A mesh panel stops the operator's hands from reaching the moving boom beside an open tube cage. This frame holds the mesh's edge and joins it to the cage. Two a year.

Positions are ahead of (+) or behind (−) the slew axis, then above ground, in mm:
- The cage's side hoop is 48.3 mm tube, bent at 150 mm radius. Its centreline runs through +935/1,750, +640/2,620, −420/2,620, −420/2,240 and −545/1,930.
- A hand rail, its centreline 34 mm further in, runs through +955/1,700, +255/1,885 and −560/1,885. The panel should end level with it.
- Mesh: welded steel wire, 2 mm thick at 12.7 mm pitch, cut to any outline.
- The frame lies flat on the hoop's boom side.
- Below the rail this side is open: down to the top of the console beside the seat, at 1,305, from +639 to −185, and ahead of the console down to the floor, at 988.
- The boom moves beside both the panel and this opening. Its hose guides pass 46 mm from the mesh.
- Load: a hand leaning on the mesh. Rain and salt air.

The panel has six corners, two of them rounded. Mitred flat bar would need a joint at every corner and would have to be pulled true. Laser-cutting the whole ring from 3 mm S235 gives the shape in one piece, and the sheet from its middle can go to smaller parts.

The ring is 22 mm wide. Its outer edge stays within 15 mm of the line where the tube touches it, close enough to weld to the hoop, and the rest is a flat land for the mesh wires. The upper corners repeat the hoop's 150 mm radius.

The lower edge follows the hand rail's line but doesn't touch the rail, so between the hoop's two legs only the strip, the mesh and a second frame welded under it support it. How far it gives under a leaning hand is to be tested.

By itself, the panel doesn't keep the hands from the boom. Below it, 477 to 580 mm stand open above the console, at the height of the operator's hand, and up to 794 mm ahead of the console, down to the floor. This panel is to end at the rail, so a second framed mesh is asked of the cage's designer. It closes the side from here down to the floor, from the hoop's front leg to 185 mm behind the slew axis, and is 712 mm high at the front and 897 mm at the rear. It lies in this frame's plane, and its top strip is welded to this frame's lower edge.

Mesh of 12.7 mm pitch is also too coarse: its openings are 10.7 mm, for which ISO 13857 asks 80 mm to the boom, and there are 46 mm. Both panels need openings of 8 mm or less, which ask 15 mm, so 2 mm wire at 10 mm pitch is asked of the mesh's designer. This frame takes it unchanged. The lower edge may then give 30 mm; if it gives more, 48 mm spacers must tie it to the rail.

Until the second panel and the finer mesh are in, nobody may sit in the cage while the boom can move.

The model, in FreeCAD:

```python
"""Screen frame.

x runs rearward from the slew axis, so its signs are the reverse of the brief's; y is the height above ground.
The mesh lies on the face at z = 0, and the hoop on the other.
"""

import math
import FreeCAD as App
import Part
from FreeCAD import Vector

TUBE_R = 150
CAGE_TOP_Z = 2620
CAGE_KNEE = (420, 2240)
CAGE_BROW_X = -640
CAGE_WAIST = (-935, 1750)
HAND_RAIL = [(-955, 1700), (-255, 1885), (560, 1885)]
SCREEN = [(CAGE_WAIST[0] - 10, HAND_RAIL[0][1]), HAND_RAIL[1], HAND_RAIL[2], (CAGE_KNEE[0] + 5, CAGE_KNEE[1]), (CAGE_KNEE[0] + 5, CAGE_TOP_Z + 5, TUBE_R),
          (CAGE_BROW_X - 5, CAGE_TOP_Z + 5, TUBE_R)]
SCREEN_FRAME_T, SCREEN_FRAME = 3, 22


def rounded_path(points, radii):
    """Lines through the points, with an arc of its radius at each corner."""
    points, marks, edges = [Vector(p[0], p[1], 0) for p in points], [], []
    for k, (p, r) in enumerate(zip(points, radii)):
        if not r:
            marks.append([p])
            continue
        a, b = (points[k - 1] - p).normalize(), (points[(k + 1) % len(points)] - p).normalize()
        half = a.getAngle(b) / 2
        marks.append([p + a * (r / math.tan(half)), p + (a + b).normalize() * (r / math.sin(half) - r), p + b * (r / math.tan(half))])
    for k, mark in enumerate(marks):
        if len(mark) == 3:
            edges.append(Part.Arc(*mark).toShape())
        edges.append(Part.LineSegment(mark[-1], marks[(k + 1) % len(marks)][0]).toShape())
    return Part.Wire(edges)


def outline(corners):
    """A face with corners (x, y), or (x, y, fillet radius)."""
    return Part.Face(rounded_path([c[:2] for c in corners], [c[2] if len(c) > 2 else 0 for c in corners]))


screen = outline(SCREEN)
opening = screen.makeOffset2D(-SCREEN_FRAME, join=2)
thickness = Vector(0, 0, SCREEN_FRAME_T)

result = screen.extrude(thickness).cut(opening.extrude(thickness))
Part.show(result)
```
